In this servo a gear pin stands on a pillar, and the wheel we need has to turn round that pillar. Heights are from the gear deck.

- Pillar: 11 across, centred on the wheel's axis, top at 8.15.
- Driving pinion: 14 teeth, module 0.4, 20 degrees, shift +0.4, 15.6 away, full teeth from 1.7 to 4.55.
- Driven pinion, on the wheel's axis: 12 teeth, module 0.5, shift +0.45, turned down to 6.5 over the tips from 8.45 to 10.65. It must not slip.
- Other gears sweep across below 1.7, above 4.95 near the driving pinion, and above 11.45 near the axis.
- The case is 27 wide inside, centred on the axis.

At stall it carries up to 1.0 N m; speed is up to 600 rpm. Greased. 1,500 a year.

The rim has to run low, beside the pillar, while the pinion it drives sits above it. That makes the wheel a hat.

The centre distance gives 2 x 15.6 / 0.4 - 14 = 64 teeth. With -0.4 shift the tips are 26.1 across, 0.46 from each case wall. The rim is 2 thick and sits from 2.3 to 4.3, clear of the gears above and below.

The crown is 12 inside, 0.5 clear of the pillar, and 14 outside. Its 1 mm wall passes the torque: 1.0 N m at 6.5 mm is about 150 N spread round the ring. It also holds the rim against the push of the teeth: 85 N, 5.15 below the roof, bends it by about 4 MPa, which is little.

The roof is 2.2 thick, the full turned-down length of the pinion, and broached to its tooth form. Flanks drive and a 0.03 press on the tips centres.

With 80 N on the teeth, 42CrMo4 does without hardening, which could distort so thin a hat. It is turned from both sides, broached, then hobbed.

The part in FreeCAD (millimetres):

```python
"""Hat-shaped wheel, to turn over the pillar.

The part's z = 0 is the underside of its rim, 2.3 above the gear deck. Constants that end in _Z are heights from the servo's bottom, 29.6 below the deck.
"""

import math
import FreeCAD as App
import Part
from FreeCAD import Vector

SMALL_EDGE = 0.2


class Teeth:
    """Involute teeth; backlash is what comes off each tooth's thickness, topped the blank's diameter where the teeth are stubbed."""

    def __init__(self, count, module, shift, backlash=0.025, angle=20, topped=0):
        self.count = count
        self.module = module
        self.shift = shift
        self.backlash = backlash
        self.angle = angle
        self.topped = topped

    @property
    def pitch_d(self):
        return self.module * self.count

    @property
    def tip_d(self):
        return self.topped or self.module * (self.count + 2 + 2 * self.shift)

    @property
    def root_d(self):
        return self.module * (self.count - 2.5 + 2 * self.shift)

    def half_angle(self, radius):
        """Half the angle that a tooth spans at this radius."""
        pressure = math.radians(self.angle)
        there = math.acos(min(1, self.pitch_d / 2 * math.cos(pressure) / radius))
        thickness = self.module * (math.pi / 2 + 2 * self.shift * math.tan(pressure)) - self.backlash
        return math.degrees(thickness / self.pitch_d + (math.tan(pressure) - pressure) - (math.tan(there) - there))


SECOND_WHEEL = Teeth(64, 0.4, -0.4, 0.07)
SECOND_PINION = Teeth(12, 0.5, 0.45)
THRUST_PLAY = 0.25  # end float on each pin; the toleranced lengths add up to 0.15 either way
BUSH_L = 3
BUSH_SEAT_Z = 47.2
STUB_PRESS = 0.03  # on the tips of a pinion's toothed stub in its wheel; the flanks are a push fit, and carry the torque
SECOND_TOP_Z = BUSH_SEAT_Z - BUSH_L - THRUST_PLAY
SECOND_Z, SECOND_FACE, SECOND_L, SECOND_STUB_D = 31.9, 2, 5.9, 6.5
HAT_D, HAT_BORE_D, HAT_ROOF = 14, 12, 2.2
HAT_ROOF_Z = SECOND_TOP_Z - SECOND_L
SECOND_SOCKET = Teeth(SECOND_PINION.count, SECOND_PINION.module, SECOND_PINION.shift, topped=SECOND_STUB_D - STUB_PRESS)


def polar(radius, degrees):
    return Vector(radius * math.cos(math.radians(degrees)), radius * math.sin(math.radians(degrees)), 0)


def flank(teeth, steps=4):
    """Radius and half angle of a tooth, from the end of its root round up to its tip."""
    foot = teeth.root_d / 2 + 0.2 * teeth.module
    radii = [foot + (teeth.tip_d / 2 - foot) * k / steps for k in range(steps + 1)]
    return [(r, teeth.half_angle(r)) for r in radii]


def spline(points):
    curve = Part.BSplineCurve()
    curve.interpolate(points)
    return curve.toShape()


def gear_outline(teeth):
    """All teeth, with a gap on +X."""
    pitch, side = 360 / teeth.count, flank(teeth)
    rim = []
    for k in range(teeth.count):
        middle = (k + 0.5) * pitch
        rise = [polar(r, middle - half) for r, half in side]
        fall = [polar(r, middle + half) for r, half in reversed(side)]
        rim += [
            spline(rise),
            Part.Arc(rise[-1], polar(teeth.tip_d / 2, middle), fall[0]).toShape(),
            spline(fall),
            Part.Arc(fall[-1], polar(teeth.root_d / 2, middle + pitch / 2), polar(side[0][0], middle + pitch - side[0][1])).toShape(),
        ]
    return Part.Face(Part.Wire(rim))


def stub_socket(teeth, depth):
    """The broached hole in a wheel for a pinion's turned-down teeth: snug on their flanks, clear of their roots."""
    broached = gear_outline(teeth).extrude(Vector(0, 0, depth))
    bore = Part.makeCylinder(socket_bore(teeth) / 2, depth)
    # the bore's seam lies within a tooth
    bore.rotate(Vector(0, 0, 0), Vector(0, 0, 1), 180 / teeth.count)
    return broached.fuse(bore)


def socket_bore(teeth):
    return teeth.root_d + 0.7 * teeth.module


def socket_mouth(teeth):
    """The countersink that leads a stub into its wheel, sunk into z = 0 from above."""
    radius = socket_bore(teeth) / 2 + SMALL_EDGE
    sink = Part.makeCone(radius - 1, radius, 1, Vector(0, 0, -1))
    # the seam lies within a tooth
    sink.rotate(Vector(0, 0, 0), Vector(0, 0, 1), 180 / teeth.count)
    return sink


roof_z = HAT_ROOF_Z - SECOND_Z
wheel = gear_outline(SECOND_WHEEL).extrude(Vector(0, 0, SECOND_FACE))
wheel = wheel.fuse(Part.makeCylinder(HAT_D / 2, roof_z + HAT_ROOF)).removeSplitter()
wheel = wheel.cut(Part.makeCylinder(HAT_BORE_D / 2, roof_z))
wheel = wheel.cut(stub_socket(SECOND_SOCKET, HAT_ROOF).translated(Vector(0, 0, roof_z)))
wheel = wheel.cut(socket_mouth(SECOND_PINION).translated(Vector(0, 0, roof_z + HAT_ROOF)))

result = wheel
Part.show(result)
```
